An oil damper brakes the hip of an artificial leg; this is its cylinder, 300 a year. It rocks on an 8 mm pin, the datum for heights, in a slot 28.4 mm wide. A spring's leg of 2.5 mm wire runs up the slot behind the barrel, 11.2 to 13.7 mm to the far side (+y) of the middle. A 22 mm piston, 7 mm high, starts with its lower face at 54 mm and travels 30.6 mm down; a shim and disc springs under it, up to 17 mm across, take 2.7 mm, and a nut and stud, 15 mm across, reach 7 mm below it. A gland with an M24 × 1 thread and 22 mm spigot closes the top at 77 mm and reaches down to 64 mm. Pressure above the piston reaches 165 bar, and the pin takes 5 kN. Two needles (M4 × 0.5, 5 mm heads), adjusted from behind, throttle the upper and lower chambers. A free passage must be shut by the piston from 7 to 12 mm of travel. A 4 mm ball refills the lower chamber, and a foam sleeve, 13 × 42 mm, takes up the rod's volume.

Barrel, valves and foam room are milled from one 7075 block, so no outside pipe has to hold 165 bar. The barrel is 27.6 mm outside, which leaves 0.4 mm a side in the slot. With the 22 mm bore its wall is 2.8 mm, and the hoop stress is 16.5 × (27.6² + 22²) / (27.6² − 22²) = 74 MPa.

Everything else goes into a rib behind the barrel. The needles enter it at 39 and 62.5 mm, and guide, thread and seat of each are cut in one set-up, so the tip meets its seat squarely. The free passage is a 2 mm hole at 48 mm: the 7 mm piston covers it from 7 to 12 mm of travel.

The bore ends at 20 mm, and a 16 mm pocket goes on to 16 mm to take the nut. The foot is 23 mm wide, reamed to 10 mm for two lined bushes. The main bore is finished last, after the cross holes.

The model, in CadQuery:

```python
"""Hip cylinder."""

import math
import cadquery as cq

UP = (0, 0, 1)
DOWN = (0, 0, -1)
FORE = (1, 0, 0)
NEAR = (0, -1, 0)


def drilling(at, way, d, depth, pitch=0, thread=0, flat=False, sink=0):
    """A hole from `at` along `way`; with a pitch it is tapped, over `thread` or right through."""
    core, r, sink = (d - pitch) / 2, d / 2, sink / 2
    points = [(0, 0), (sink, 0), (r, sink - r)] if sink else [(0, 0), (r, 0)]
    points += [(r, thread), (core, thread), (core, depth)] if thread else [(r, depth)]
    points.append((0, depth + (0 if flat else 0.6 * core)))
    hole = cq.Workplane("XZ").polyline(points).close().revolve(360, (0, 0, 0), (0, 1, 0))
    return hole.val().moved(cq.Location(cq.Plane(origin=at, normal=way)))


def polar(start, length, angle):
    return start[0] + length * math.cos(math.radians(angle)), start[1] + length * math.sin(math.radians(angle))


FINE = 1  # pitch of the fine threads
GALLERY_D, PORT_D, RISER_D = 3, 2, 3.3
PLUG_D = 4
PLUG_DEPTH = 4.2
BALL_ROOM_D = 5
BUSH_D = 10
HIP_TUBE_D, HIP_TUBE_START, HIP_TUBE_TOP, HIP_FOOT, HIP_FOOT_X, HIP_FLAT_Y = 27.6, 16, 77, 8, 9.5, 11.5
HIP_RIB, HIP_RIB_Y, HIP_RIB_R, HIP_RIB_HOLLOW = 30, 10.7, 8.8, 8.5  # the spring's leg passes on its far side
HIP_BORE_D, HIP_BORE_FLOOR, NUT_ROOM_D, NUT_ROOM_FLOOR = 22, 20, 16, 16
HIP_GLAND_D = 24
HIP_GLAND_THREAD = 5.5
FOAM_AT = (HIP_RIB_R - HIP_RIB, HIP_RIB_R - HIP_TUBE_D / 2)
FOAM_D = 13
FOAM_Z = 24.5
CUP_PLUG_D = 14
CUP_PLUG_HEIGHT = 5
LANE_X, LANE_Y = -15.5, 4.5  # the gallery that joins needles, bypass and ball to the sleeve's room
REFILL_Z, HIP_SEAT_Z, NEEDLE_Z, LANE_JOINT_Z, BYPASS_Z, SPILL_Z = 24.5, 31.2, (39, 62.5), 44, 48, 68.5
BALL_PLUG = (6, 6)  # expander plug, size 6
NEEDLE_THREAD = (4, 21, 24.5)
NEEDLE_PITCH = 0.5
NEEDLE_HEAD = (5, 25.8)
NEEDLE_SEAT = 13.6
PORT_END = 9
HIP_FOOT_BORE = drilling((0, HIP_FLAT_Y, 0), NEAR, BUSH_D, 2 * HIP_FLAT_Y)
HIP_TUBE_BORES = [
    drilling((0, 0, HIP_TUBE_TOP), DOWN, HIP_BORE_D, HIP_TUBE_TOP - HIP_BORE_FLOOR, flat=True),
    drilling((0, 0, HIP_BORE_FLOOR), DOWN, NUT_ROOM_D, HIP_BORE_FLOOR - NUT_ROOM_FLOOR, flat=True),
    drilling((0, 0, HIP_TUBE_TOP), DOWN, HIP_GLAND_D, HIP_GLAND_THREAD + 3, pitch=FINE, thread=HIP_GLAND_THREAD + 1.5),
]
FOAM_BORES = [
    drilling((*FOAM_AT, HIP_TUBE_TOP), DOWN, FOAM_D, HIP_TUBE_TOP - FOAM_Z, flat=True),
    drilling((*FOAM_AT, HIP_TUBE_TOP), DOWN, CUP_PLUG_D, CUP_PLUG_HEIGHT + 0.5, flat=True),
]
HIP_PLUGS = [
    ((LANE_X, LANE_Y, HIP_TUBE_TOP), DOWN),
    ((LANE_X, HIP_RIB_Y, SPILL_Z), NEAR),
    ((-HIP_RIB, LANE_Y, BYPASS_Z), FORE),
    ((-HIP_RIB, LANE_Y, REFILL_Z), FORE),
]
HIP_PLUG_SEATS = [drilling(at, way, PLUG_D, PLUG_DEPTH, flat=True) for at, way in HIP_PLUGS]
HIP_GALLERIES = [
    drilling(at, way, d, depth)
    for (at, way), (d, depth) in zip(HIP_PLUGS, (
        (RISER_D, HIP_TUBE_TOP - LANE_JOINT_Z),
        (GALLERY_D, HIP_RIB_Y + 3),
        (PORT_D, HIP_RIB - PORT_END),
        (GALLERY_D, HIP_RIB - PORT_END),
    ))
]
HIP_CHECK_HOLES = [
    drilling((LANE_X, LANE_Y, HIP_TUBE_START), UP, d, depth)
    for d, depth in (
        (BALL_PLUG[0], BALL_PLUG[1] + 0.7),
        (BALL_ROOM_D, HIP_SEAT_Z - HIP_TUBE_START),
        (GALLERY_D, LANE_JOINT_Z - HIP_TUBE_START),
    )
]
NEEDLE_HOLES = [h for z in NEEDLE_Z for h in (  # guide, thread and seat are cut in one set-up
    drilling((-HIP_RIB, LANE_Y, z), FORE, NEEDLE_HEAD[0], HIP_RIB - NEEDLE_HEAD[1] + 0.9, flat=True, sink=NEEDLE_HEAD[0] + 0.6),
    drilling((-HIP_RIB, LANE_Y, z), FORE, NEEDLE_THREAD[0], HIP_RIB - NEEDLE_SEAT, pitch=NEEDLE_PITCH, thread=HIP_RIB - NEEDLE_THREAD[1] + 2, flat=True),
    drilling((-NEEDLE_SEAT, LANE_Y, z), FORE, PORT_D, NEEDLE_SEAT - PORT_END),
)]


def belt(circles):
    """The outline of a belt laid anticlockwise round circles (x, y, r); a negative r is a hollow."""
    spans = []
    for a, b in zip(circles, circles[1:] + circles[:1]):
        outward = math.degrees(math.atan2(b[1] - a[1], b[0] - a[0]) - math.acos((a[2] - b[2]) / math.dist(a[:2], b[:2])))
        spans.append((polar(a, a[2], outward), polar(b, b[2], outward)))
    outline = cq.Workplane("XY").moveTo(*spans[0][0])
    for (_, end), following in zip(spans, spans[1:] + spans[:1]):
        outline = outline.lineTo(*end).tangentArcPoint(following[0], relative=False)
    return outline.close()


def hip_cylinder_outline():
    """Round, with a rib behind for the valves and the foam."""
    hollow_y = HIP_RIB_Y + HIP_RIB_HOLLOW
    hollow_x = -math.sqrt((HIP_TUBE_D / 2 + HIP_RIB_HOLLOW + 0.02) ** 2 - hollow_y**2)
    return belt([(0, 0, HIP_TUBE_D / 2), (hollow_x, hollow_y, -HIP_RIB_HOLLOW), (3 - HIP_RIB, HIP_RIB_Y - 3, 3), (*FOAM_AT, HIP_RIB_R)])


foot = (
    cq.Workplane("XY", origin=(0, 0, -HIP_FOOT))
    .rect(2 * HIP_FOOT_X, 2 * HIP_FLAT_Y)
    .extrude(HIP_FOOT + HIP_TUBE_START)
    .edges("|Z")
    .fillet(3)
)
tube = hip_cylinder_outline().extrude(HIP_TUBE_TOP - HIP_TUBE_START).translate((0, 0, HIP_TUBE_START))

cylinder = foot.union(tube)
for hole in (*HIP_TUBE_BORES, *FOAM_BORES, HIP_FOOT_BORE, *HIP_PLUG_SEATS, *HIP_GALLERIES, *HIP_CHECK_HOLES, *NEEDLE_HOLES):
    cylinder = cylinder.cut(cq.Workplane(obj=hole))

result = cylinder
```
